A mulching head's hydraulic motor sits inside a closed steel box. Mechanics reach its hose fittings through an opening in the sloping top, and this needs a lid that keeps chips and rain splash out.

Datum is the middle of the opening, which measures 144 mm down the slope and 176 mm across, with 15 mm corners. The surface round it is flat. Four M6 clinch nuts are set in it, 85 mm up and down the slope and 96 mm to each side. On one side a rubber hose grommet begins 114 mm from the datum.

The lid carries no load beyond falling branches and a hand leaning on it. It is opened at service with a spanner. One per head, 150 heads a year.

Nothing here calls for more than a flat sheet, so the lid is 2 mm DC01, laser cut, tumbled and powder coated. It needs no folds because four screws hold it down on a flat surface.

The lid measures 194 by 212 mm. It laps the opening by 25 mm up and down the slope and by 18 mm at the sides. Toward the hose grommet its edge is 106 mm from the middle, which leaves 8 mm free. Its corners have a 10 mm radius, so they do not catch a sleeve or a branch.

Four 6.6 mm holes match the M6 nuts. They lie 12 and 10 mm from the lid's edges. There is no seal: the lap sheds chips and splashes but is not watertight.

The part in build123d (millimetres):

```python
"""Motor hatch."""

import math
from build123d import *

CLEAR = {3: 3.2, 4: 4.5, 6: 6.6, 8: 9, 10: 11, 12: 13.5, 16: 17.5}  # clearance holes
SKIN_T = 2
HATCH_SCREWS = (85, 96)


def four(x, y):
    return [(-x, -y), (x, -y), (x, y), (-x, y)]


def each(points, size):
    """Gives each point a hole diameter, or each corner a radius."""
    return [(p[0], p[1], size) for p in points]


def wire(corners, closed=True):
    """Lines through corners (x, y) or (x, y, radius); a negative radius is a chamfer."""
    spots, marks = [Vector(*c[:2]) for c in corners], []
    for k, (corner, p) in enumerate(zip(corners, spots)):
        r = corner[2] if len(corner) > 2 and (closed or 0 < k < len(spots) - 1) else 0
        if not r:
            marks.append((p, None, p))
            continue
        a, b = (spots[k - 1] - p).normalized(), (spots[(k + 1) % len(spots)] - p).normalized()
        half = math.acos(a.dot(b)) / 2
        back = r / math.tan(half) if r > 0 else -r
        marks.append((p + a * back, p + (a + b).normalized() * (r / math.sin(half) - r) if r > 0 else None, p + b * back))
    edges = []
    for k, (start, crown, end) in enumerate(marks):
        if (end - start).length > 1e-6:
            edges.append(Edge.make_line(start, end) if crown is None else Edge.make_three_point_arc(start, crown, end))
        following = marks[(k + 1) % len(marks)][0]
        if (closed or k < len(marks) - 1) and (following - end).length > 1e-6:
            edges.append(Edge.make_line(end, following))
    return Wire(edges)


def circle(x, y, d):
    return Wire.make_circle(d / 2, Plane((x, y, 0)))


def outline(corners, holes=(), windows=()):
    """A sketch: corners, or the diameter of a disc, with holes (x, y, d) and windows (corners)."""
    rim = circle(0, 0, corners) if isinstance(corners, (int, float)) else wire(corners)
    face = Face(rim, [*(circle(*h) for h in holes), *(wire(w) for w in windows)])
    return face if face.normal_at().Z > 0 else -face


with BuildPart() as hatch:
    extrude(outline(each(four(HATCH_SCREWS[0] + 12, HATCH_SCREWS[1] + 10), 10), each(four(*HATCH_SCREWS), CLEAR[6])), SKIN_T)

result = hatch.part
```
